On the back of a robot hand sits a circuit board, 45 × 44 mm, that feeds eleven small servos. It needs a cover that also takes the strain of the cable harness: a snagged harness must pull on the palm, never on its plug or the board.

Origin on the palm's surface under the board's centre; y toward the fingers, z outward.

- Board: top face at z = 4.6. Servo plugs stand 8 mm above it, and their leads turn over them.
- Harness plug: within 29 × 14 mm about the origin, up to z = 22.2, latch on the −y side. It is unplugged with the cover on.
- Harness: 10 mm thick, rising along z at y = 3, held by 2.5 mm cable ties.
- Two leads come in along the palm from the thumb's side, +x on the left hand and −x on the right, at y = −24.5. The other nine come up under the cover, through a slot in the palm, 16 × 6.5 mm about (0, −24.5).
- The palm offers bosses for 2.2 × 9.5 mm thread-forming screws at (±16.5, −33.5) and (0, 27.5).

Indoor use, ten a year.

The cover has two jobs, so I give it its own feet on the palm: three, 2.4 mm thick, one at each boss. No pull then goes through the board.

The box is 48 × 54 mm and 18 high, with 1.2 mm walls and a 2 mm roof. That leaves 3.4 mm above the servo plugs for the leads to bend. A 29 × 14 window passes the harness plug, and a 4 mm notch in each side wall lets the two leads be laid in on either hand.

Beside the window, away from the latch, a post rises to z = 43. Its face is hollowed to the harness, and two grooves at z = 32 and 39 keep the ties from slipping along it. A 4 mm rib braces the post down to the roof, because a pull along the hand bends it across the layers.

It is a PETG print, standing on rim and feet with the post upright. Supports under the roof come out through the open side.

The part in build123d (millimetres):

```python
"""Hand cover. Over the hand board; z = 0 is the board's underside, 3 mm above the palm's surface. It stands on the palm, so that no pull on the harness reaches plug or board."""

from build123d import *

CLEAR = {2: 2.3, 2.2: 2.6, 3: 3.4, 4: 4.5, 5: 5.5, 6: 6.6, 10: 11}  # clearance holes
HARNESS_D = 10
HAND_BOARD_Z = -50
HAND_SPACER = (2.7, 5, 3)
HAND_COVER, HAND_COVER_TOP, HAND_WALL, HAND_ROOF, HAND_WINDOW = (48, 54, 18), -20, 1.2, 2, (29, 14)  # the roof clears the servos' plugs and the bends of their leads
COVER_FEET, COVER_FOOT, COVER_FOOT_T = [(-16.5, -33.5), (16.5, -33.5), (0, 27.5)], (10, 3), 2.4  # screwed to the palm, apart from the board; wide, and past the screw
SADDLE_Y, SADDLE_BUNDLE, SADDLE_TIES, SADDLE_TOP, SADDLE_RIB = 3, 15, (29, 36), 40, 4
SADDLE_AXIS = SADDLE_Y + (SADDLE_BUNDLE - HARNESS_D) / 2
TIE_T = 1
TIE_SLOT = (3.2, 1.5)
PALM_EXIT = (-25.5, 16, 6.5)
CUT = Mode.SUBTRACT


def slab(xs, ys, zs, mode=Mode.ADD):
    """A block between limits."""
    with Locations((min(xs), min(ys), min(zs))):
        Box(*(max(v) - min(v) for v in (xs, ys, zs)), align=Align.MIN, mode=mode)


def turned(outline):
    """A solid of revolution about z from (radius, z) points."""
    with BuildPart() as piece:
        with BuildSketch(Plane.XZ):
            Polygon(*outline, align=None)
        revolve(axis=Axis.Z)
    return piece.part


(w, length, high), rim = HAND_COVER, -HAND_SPACER[2]
middle, roof, post = HAND_BOARD_Z - HAND_COVER_TOP + length / 2, rim + high, SADDLE_BUNDLE / 2 + TIE_T
with BuildPart() as cover:
    with BuildSketch(Plane.XY.offset(rim)), Locations((0, middle)):
        RectangleRounded(w, length, 3)
    extrude(amount=high)
    chamfer(cover.edges().group_by(Axis.Z)[-1], 0.6)
    with BuildSketch(Plane.XY.offset(rim)):
        for x, y in COVER_FEET:
            with Locations((x, y / 2)):
                RectangleRounded(COVER_FOOT[0], abs(y) + 2 * COVER_FOOT[1], 2)
    extrude(amount=COVER_FOOT_T)
    with BuildSketch(Plane.XY.offset(rim)), Locations((0, middle)):
        RectangleRounded(w - 2 * HAND_WALL, length - 2 * HAND_WALL, 3 - HAND_WALL)
    extrude(amount=high - HAND_ROOF, mode=CUT)
    with Locations(*COVER_FEET):
        Hole(CLEAR[2.2] / 2)
    with BuildSketch(Plane.XY.offset(roof)):
        with Locations((0, SADDLE_AXIS)):
            Circle(post)
        Rectangle(*HAND_WINDOW, mode=CUT)
        with Locations((0, SADDLE_Y)):
            Circle(HARNESS_D / 2, mode=CUT)
    extrude(amount=SADDLE_TOP - roof)
    chamfer(cover.edges().group_by(Axis.Z)[-1], 0.6)
    with Locations(*[(0, SADDLE_AXIS, z) for z in SADDLE_TIES]):
        groove = TIE_SLOT[0] / 2
        add(turned([(post - TIE_T, -groove), (post + 1, -groove), (post + 1, groove + TIE_T + 1), (post - TIE_T, groove)]), mode=CUT)
    with BuildSketch(Plane.YZ):
        back = SADDLE_AXIS + post - 1
        Polygon((back, roof), (middle + length / 2 - 1, roof), (back, SADDLE_TIES[0] - TIE_SLOT[0]), align=None)
    extrude(amount=SADDLE_RIB / 2, both=True)
    with BuildSketch():
        RectangleRounded(*HAND_WINDOW, 1)
    extrude(amount=roof, mode=CUT)
    with Locations((0, HAND_BOARD_Z - PALM_EXIT[0], rim)):  # the wrist's and the thumb's leads are laid in here
        slab((-w, w), (-2, 2), (0, 4), CUT)

result = cover.part
```
